This thumb latch keeps a drone's folding arm straight while the machine stands on the ground; in flight it is unloaded. Positions are from the joint face and the arm's axis. It turns on a 4 mm pin 22 mm outboard and 26 mm up, and holds a 4 mm catch pin 6 mm inboard and 27 mm up, which pulls away from it with 130 N at rest and 260 N in a hard landing. Both pins sit between ears 14 mm apart. Under it, 21 mm up, are a rest pad from 1.5 to 9.5 mm outboard and, at 46 mm, the seat of an 8 mm coil spring, 10 mm long as fitted. A 6 mm peg 2.6 mm high stands in that spring. The latch must click shut by itself as the arm is raised, stay ready while the arm is folded, and open with a gloved thumb. Spray, mud, daily washing. 12,000 a year.

It is a rocker: a hook at one end, a thumb tail at the other, the pin between. The shape is full of small faces and the number is 12,000, so I die-cast it in A380, drill only the pivot, and powder-coat it with that bore plugged: 0.07 mm of powder all round would leave the 4.2 mm bore only 0.06 mm of play on its pin.

The hook closes behind the catch with 0.2 mm of play, of which the powder takes about 0.07 mm. Because the pivot lies 1 mm below the catch, the pull draws the hook down rather than out. Above the catch the body is 6.8 mm deep and 13.5 mm wide, so 260 N hardly stresses it. A sloping nose rides over the catch as the arm comes up.

A foot rests on the pad and stops the spring from pushing the hook too low while the arm is folded. The tail is 3 mm thick at its tip and runs to 68 mm, well beyond the spring. A peg under it centres the spring and meets the lower peg after 10°. By then the hook has risen about 5 mm and clears the catch by 1 mm.

CAD program (CadQuery, mm):

```python
"""Latch. A rocker on top of the fold: a ramped hook and a foot at one end, a thumb tail at the other."""

import cadquery as cq

DRAFT = 1.5
EAR_FLOOR = 21
CATCH, LATCH_PIVOT, DOWEL_D = (6, 27), (22, 26), 4  # the pivot lies below the line of pull, so that load draws the hook in
LATCH_W = 13.5
LATCH_BACK = 36
LATCH_TOP = 34
LATCH_T = 3
LATCH_TAIL = 68
LATCH_EYE_R = 4.6
LATCH_FOOT = (3, 8)  # it rests on a pad of the outer half, and keeps the ramp above the catch while the arm is folded
HOOK_Z, HOOK_PLAY = 24.8, 0.2
SPRING_X = 46
PEG_D = 6
PEG_H = 2.63  # the two pegs meet at the end of the stroke


def outline(points, radius=0):
    """A polygon with rounded corners."""
    sketch = cq.Sketch().polygon([*points, points[0]])
    if radius:
        sketch = sketch.vertices().fillet(radius).reset()
    return sketch


def lug(sketch, width, draft=DRAFT):
    """A lug across the parting plane y = 0, drafted to both sides."""
    return cq.Workplane("XZ").placeSketch(sketch).extrude(width / 2, both=True, taper=draft)


hook, rest, under = -CATCH[0] - DOWEL_D / 2 - HOOK_PLAY, CATCH[1] + DOWEL_D / 2 + HOOK_PLAY, LATCH_TOP - LATCH_T
x, z = LATCH_PIVOT
foot = [(LATCH_FOOT[0] - 1, rest), (LATCH_FOOT[0], EAR_FLOOR), (LATCH_FOOT[1], EAR_FLOOR), (LATCH_FOOT[1] + 1, rest)]
side = [(hook - 9, under), (hook - 2, HOOK_Z), (hook, HOOK_Z), (hook, rest), *foot, (x, rest), (x + 10, under), (LATCH_TAIL, under), (LATCH_TAIL, LATCH_TOP),
        (x + 8, LATCH_BACK), (hook - 5, LATCH_BACK)]
eye = cq.Sketch().push([LATCH_PIVOT]).circle(LATCH_EYE_R).reset()
web = outline([(x - 12, rest + 1), (x, z - 3), (x + 13, under + 1)])

peg = cq.Workplane("XY", origin=(SPRING_X, 0, under + 1)).circle(PEG_D / 2).extrude(-(PEG_H + 1))
bore = cq.Workplane("XZ", origin=(x, LATCH_W / 2, z)).circle((DOWEL_D + 0.2) / 2).extrude(LATCH_W)

latch = (
    lug(outline(side, 0.6), LATCH_W)
    .union(lug(eye, LATCH_W))
    .union(lug(web, 4))
    .union(peg)
    .cut(bore)
)

result = latch
```
